A clip-on fan grips table edges between two jaws. This part is the soft face of the lower jaw, a tray with a round nose. Datum: the centre of the nose's arc, on the flat seat; x points to the hinge.

- The tray's wall has an inside radius of 37.7 mm at the seat and 38 mm at its rim, 7 mm above the seat.
- Two ribs run along x with inner faces at y = ±14.4, 6.5 mm high. Outside them, cross ribs stand at x = -15.6.
- A stop wall for the table's edge has its face at x = 12.6.
- The upper jaw's heel lands at x = -13 to -7, 8 mm above the seat, with 20 N; thick edges press with up to 47 N.
- The upper jaw's toe, 22 mm wide, dips to 5.5 mm above the seat in front of x = -31.8.
- It must not slip or mark furniture. Indoor and outdoor use, 0 to 40 °C.
- 200,000 a year.

The heel meets this part 8 mm above the seat, and the tray's wall ends at 7 mm. So one thickness of 8 mm does both jobs: it sets the closed position and keeps table edges 1 mm off the hard rim. With no steps needed, I cut it from 8 mm EPDM sheet on a steel-rule die. EPDM grips well and stands sun and weather.

The outline is a segment of 37 mm radius, which leaves about 0.7 mm to the wall at the seat, cut off at x = -16 before the cross ribs. The heel lands behind that line, so a tongue 28 mm wide runs back between the long ribs to x = 12.3, just short of the stop wall. It also supports an edge over its whole depth.

The toe needs 2.5 mm of depth. A notch right through, 23.5 mm wide and open to the front, gives it that with 0.75 mm at each side, and costs no extra operation. Corners have a 0.8 mm radius, which a bent steel rule can follow.

CAD program (CadQuery, mm):

```python
"""Pad."""

import cadquery as cq

JAW_END = 31.5
KEY_WALL = 15
PAD_R = 37
PAD_CHORD = 16
PAD_T = 8
STOP_X = -18
TOE_W = 22
NOTCH_X = -31  # from the centre of the lower jaw's nose


def make_pad():
    """The lower pad: the nose's segment with a notch in front, and a tongue between the long ribs."""
    segment = cq.Workplane("XY", origin=(-PAD_CHORD - 2 * PAD_R, 0, 0)).box(
        2 * PAD_R, 2 * PAD_R, PAD_T, centered=(False, True, False)
    )
    tongue = cq.Workplane("XY", origin=(-PAD_CHORD, 0, 0)).box(
        PAD_CHORD + JAW_END + STOP_X - 1.2, 2 * KEY_WALL - 2, PAD_T, centered=(False, True, False)
    )
    notch = cq.Workplane("XY", origin=(NOTCH_X - PAD_R, 0, 0)).box(
        PAD_R, TOE_W + 1.5, PAD_T, centered=(False, True, False)
    )
    return (
        cq.Workplane("XY")
        .circle(PAD_R)
        .extrude(PAD_T)
        .intersect(segment)
        .union(tongue)
        .cut(notch)
        .edges("|Z")
        .fillet(0.8)
    )


result = make_pad()
```
